Inspectors change the drone's air filter on site, without tools and from below. This part holds it in. The filter is a foam disc, 36 mm across, flush with the underside of the belly; take its centre as datum. At x = −27 mm there is an M3 thread for a knurled thumb screw. On the other side a pocket opens toward the filter at x = 21.5 mm. It hangs below the belly and is 3 mm deep, 12.5 mm wide and 2.25 mm high, measured down from the underside. A 40 mm fan draws air up through the foam, so the way must stay as open as possible. There is no load beyond handling and the odd touch of debris on landing. One per aircraft, 50 a year.

One screw is quickest to undo, so the other side hooks in. A tongue 12 mm wide reaches to x = 24 in the pocket. With the screw out, the cover slides 3 mm back and drops free. A small chamfer on the tongue's edge helps it find the pocket.

The plate is a 42 mm disc, 2 mm thick, which leaves 0.25 mm of height in the pocket. An ear 10 mm wide carries the 3.2 mm screw hole.

Six openings, each 3.5 mm wide, are parted by 1.5 mm bars and leave more than half of the area inside the rim open. They end at radius 16.5, so the rim holds the foam's edge by at least 1.5 mm all round. The foam stops the dust, so the bars only have to keep it in place.

Sintered PA12 gives grid, ear and tongue in one piece, and bends rather than cracks when it is dropped.

The model, in CadQuery:

```python
"""Filter cover. A grid under the filter, held by its tongue and one thumb screw. The origin is under the filter's centre, on the cover's lower face, 2 mm below the belly; z points up"""

import cadquery as cq

M3_CLEAR = 3.2
LEAD_IN = 0.4
FILTER_D = 36
COVER_D, COVER_T, COVER_SCREW, COVER_TONGUE = 42, 2, (-27, 0), (3, 12)  # under the filter

cover = (
    cq.Workplane("XY")
    .circle(COVER_D / 2)
    .extrude(COVER_T)
    .pushPoints([(COVER_SCREW[0] / 2, COVER_SCREW[1])])
    .slot2D(abs(COVER_SCREW[0]) + 10, 10)
    .extrude(COVER_T)
    .pushPoints([(0, 0)])
    .rect(COVER_D / 2 + COVER_TONGUE[0], COVER_TONGUE[1], centered=(False, True))
    .extrude(COVER_T)
    .pushPoints([COVER_SCREW])
    .circle(M3_CLEAR / 2)
    .cutBlind(COVER_T)
)
cover = cover.faces(">X").edges("<Z").chamfer(LEAD_IN)

grid = (
    cq.Workplane("XY")
    .rarray(1, 5, 1, 6)
    .rect(FILTER_D, 3.5)
    .extrude(COVER_T)
    .intersect(cq.Workplane("XY").circle(FILTER_D / 2 - 1.5).extrude(COVER_T))
)

result = cover.cut(grid)
```
